Behind a robot arm stand four drink machines in a row. Customers should see one clean wall with the cup bays showing through it. Datum: counter top, on the kiosk's centre plane.

The machines are centred at 180 and 500 mm to each side. Their drip trays reach 585 from the centre, and the cup bays lie between 160 and 465 mm up. A loose apron in front, 1,060 wide, covers the lowest 160 and lifts out for cleaning. Folded cabinets stand on both flanks: their faces are 680 from the centre, with a 2 mm inside bend, and their laps reach in behind your wall to 640. Each lap has an earth screw, M5, at 668 from the centre and 150 up. The ceiling is at 1,012 and must not rest on the wall.

Steam, milk and coffee reach it daily. Quantity: 50 a year.

Hot splashes and daily wiping call for 304 stainless, which needs no paint to chip round the opening. The wall carries nothing, so 1.5 mm is enough; it weighs 9.9 kg and one fitter can set it.

It is a flat laser-cut sheet, 1,354 × 1,007 mm. The width leaves 3 mm to each cabinet's face, so the sheet's edge clears the 2 mm bend and still laps 37 mm over the flange behind. The height leaves 5 mm under the ceiling.

One opening, 1,180 wide and 465 high, serves all four machines. It just clears the outer trays, at 590 against 585, and ends at the top of the cup bays. It runs down to the counter, so there is no bar in the way when the apron is out. The legs beside it are 87 mm wide, and 145 over the lowest 160, where they hold the two 5.5 mm earth holes.

Over its lowest 160 the opening narrows to 1,064, which leaves the apron 2 mm at each end. At the full 1,180 it would be 120 mm wider than the apron, and at each end a gap 60 wide and 160 high would show the machines' lower fronts and let splashes in under them.

The part in FreeCAD (millimetres):

```python
"""Machine wall, drawn lying flat: x runs across from the centre plane, y up from the counter top, z toward the customer."""

import FreeCAD as App
import Part
from FreeCAD import Vector

CLEAR = {3: 3.4, 4: 4.5, 5: 5.5, 6: 6.6, 8: 9}
COUNTER = 880
CEILING = COUNTER + 1012
CABINET_X = 680
HEAD_GAP = 5  # cabinets and machine wall end short of the ceiling, which bears on the posts alone; sealant closes the gap
WALL_HIGH = CEILING - COUNTER - HEAD_GAP
WALL_EARTH = (CABINET_X - 12, 150)
STEEL_T = 1.5
OPENING = (1180, 465)
APRON = (1060, 160)
APRON_PLAY = 2  # at each end of the apron, where the opening is narrower
BOTH = (-1, 1)

width = 2 * CABINET_X - 6
part = Part.makeBox(width, WALL_HIGH, STEEL_T, Vector(-width / 2, 0, 0))

apron_width = APRON[0] + 2 * APRON_PLAY
part = part.cut(Part.makeBox(apron_width, APRON[1], STEEL_T, Vector(-apron_width / 2, 0, 0)))
# the opening has its full width only above the apron
part = part.cut(Part.makeBox(OPENING[0], OPENING[1] - APRON[1], STEEL_T, Vector(-OPENING[0] / 2, APRON[1], 0)))
for side in BOTH:
    part = part.cut(Part.makeCylinder(CLEAR[5] / 2, STEEL_T, Vector(side * WALL_EARTH[0], WALL_EARTH[1], 0)))

result = part.removeSplitter()
Part.show(result)
```
